An electronic fuse monitor sits on the front of a switch. This part encloses its circuit board, which is at mains voltage, and shows its lamps. 20,000 a year.

Datum: x from the switch's middle, y up from the fuses' middle, z forward from the flat pad that the part stands on.

- The pad lies in a recess 86.5 × 81 mm, centred at x = 0, y = −4.75, with 2 mm corner radii.
- Board: x = ±40.5, y = −42.5 to 31.5, z = 23.9 to 25.5. The part must locate it, and leave 17 mm for components in front of it.
- Two 2.9 mm screws come from behind through the board at x = ±24, y = −15, and reach z = 35.
- Four lamps shine forward at y = −39, x = 7, 15, 23 and 31, through 3 mm light guides, whose tips are 2.75 mm where they pass the front.
- A signal plug, 13 × 12 mm, enters from below, centred at x = −7.5, z = 31.
- The switchboard's door leaves 60 mm in front of the pad.

PC-ABS in a flame-retardant grade suits a visible box round mains parts: it is tough and keeps its shape. The mould parts at the rim, so no joint shows on the face, and one slide forms the plug's opening.

The box is 86 × 80.5 mm and fits the recess with 0.25 mm a side. Walls are 2 mm. Inside, they stand less than 0.5 mm from the board's two sides and lower edge, which locates it without extra ribs. The front is at z = 46.5, which leaves 19 mm over the board and stays well short of the door.

Two bosses, 6.4 mm across, come down to the board's front face. The screws from behind pull them onto the board, so the same two screws hold board and box.

A shroud 6 mm long surrounds the 14 × 13 mm plug opening. Four 3 mm holes take the light guides. The top curves back toward the face, which has a bevel down each side.

CAD program (OpenSCAD, mm):

```openscad
// Monitor housing. Here z counts from the switch's mounting plate, so the pad lies at z = 119.5.

$fn = 96;

THIN = 2;
DRAFT = 0.5;
END = 128;
PAD_Z = 119.5;
BOX_HALF = 43;
BOX_Y = [-45, 35.5];
BOX_Z = 166;
BOX_DROP = 5;
PORT_X = -7.5;
PORT_HALF = 7;
PORT_END = -51;
PORT_Z = [144, 157];
LINTEL_Z = 153.1;
LAMPS = [for (k = [0:3]) [7 + 8 * k, -39]];
LAMP_D = 3;
BOARD_Y = [-42.5, 31.5];
BOARD_Z = 143.4;
BOARD_T = 1.6;
BOARD_SCREWS = [[-24, -15], [24, -15]];

eps = 0.01;
top = BOARD_Z + BOARD_T;

function about(half, middle = 0) = [middle - half, middle + half];

// Points of an arc from p to q that bulges to the right of the way.
function arc_points(p, q, r, n = 32) =
    let (
        d = q - p,
        c = (p + q) / 2 + [-d[1], d[0]] / norm(d) * sqrt(r * r - d * d / 4),
        a = atan2(p[1] - c[1], p[0] - c[0]),
        b = atan2(q[1] - c[1], q[0] - c[0])
    )
    [for (i = [0:n]) c + r * [cos(a + (b - a) * i / n), sin(a + (b - a) * i / n)]];

// Stands its children on the first level, pointing to the second.
module along(zs) {
    translate([0, 0, zs[0]])
        mirror([0, 0, zs[1] < zs[0] ? 1 : 0])
            children();
}

// A block from one level to another; it narrows on the way by the draft.
// over lengthens it backwards from the first level.
module block(xs, ys, zs, r = 0, over = 0) {
    w = xs[1] - xs[0];
    d = ys[1] - ys[0];
    h = abs(zs[1] - zs[0]);
    wider = over * tan(DRAFT);
    narrower = h * tan(DRAFT);
    translate([(xs[0] + xs[1]) / 2, (ys[0] + ys[1]) / 2, 0])
        along(zs)
            translate([0, 0, -over])
                if (r > 0)
                    hull()
                        for (x = [-1, 1], y = [-1, 1])
                            translate([x * (w / 2 - r), y * (d / 2 - r), 0])
                                cylinder(h = h + over, r1 = r + wider, r2 = r - narrower);
                else
                    linear_extrude(height = h + over,
                                   scale = [(w - 2 * narrower) / (w + 2 * wider),
                                            (d - 2 * narrower) / (d + 2 * wider)])
                        square([w + 2 * wider, d + 2 * wider], center = true);
}

module rounds(points, d, zs, over = 0) {
    h = abs(zs[1] - zs[0]);
    for (p = points)
        translate([p[0], p[1], 0])
            along(zs)
                translate([0, 0, -over])
                    cylinder(h = h + over,
                             r1 = d / 2 + over * tan(DRAFT),
                             r2 = d / 2 - h * tan(DRAFT));
}

module holes(points, d, zs) {
    for (p = points)
        translate([p[0], p[1], zs[0] - eps])
            cylinder(h = zs[1] - zs[0] + 2 * eps, d = d);
}

module monitor_body(inset, over = 0) {
    half = BOX_HALF - inset;
    front = BOX_Z - inset;
    top = BOX_Y[1] - inset;
    difference() {
        block(about(half), [BOX_Y[0] + inset, top], [PAD_Z, front], r = 2.5 - inset, over = over);

        // the top curves down toward the front
        rotate([90, 0, 90])
            linear_extrude(height = 2 * BOX_HALF, center = true)
                polygon(concat(
                    arc_points([top + 0.1, PAD_Z + 4], [top - BOX_DROP, BOX_Z], 220),
                    [[top - BOX_DROP, BOX_Z + eps], [top + 1, BOX_Z + eps]]
                ));

        // a facet down each side of the face
        rotate([90, 0, 0])
            linear_extrude(height = 2 * END, center = true)
                for (side = [0, 1])
                    mirror([side, 0])
                        polygon([
                            [half - 7, front],
                            [half, front - 2],
                            [half, front + eps],
                            [half - 7, front + eps]
                        ]);
    }
}

module port_opening(zs, depth) {
    rotate([90, 0, 0])
        block(about(PORT_HALF, PORT_X), zs, [-PORT_END, -depth]);
}

module housing() {
    difference() {
        union() {
            difference() {
                union() {
                    monitor_body(0);
                    // shroud of the signal plug
                    block(about(PORT_HALF + THIN, PORT_X), [PORT_END, BOX_Y[0] + 1],
                          [PORT_Z[0] - THIN, BOX_Z]);
                }
                monitor_body(THIN, over = eps);
                port_opening([PORT_Z[0], BOX_Z - THIN], BOX_Y[0] + 0.4);
            }
            // shuts the port over the header
            block(about(PORT_HALF + 1.5, PORT_X), [BOX_Y[0] + 1, BOARD_Y[0] + 1.3],
                  [BOX_Z - THIN, LINTEL_Z], over = eps);
            rounds(BOARD_SCREWS, 6.4, [BOX_Z - THIN, top], over = eps);
        }
        port_opening(PORT_Z, BOARD_Y[0]);
        rounds(BOARD_SCREWS, 2.3, [top, BOX_Z - THIN - 1], over = eps);
        holes(LAMPS, LAMP_D, [BOX_Z - THIN, BOX_Z]);
    }
}

housing();
```
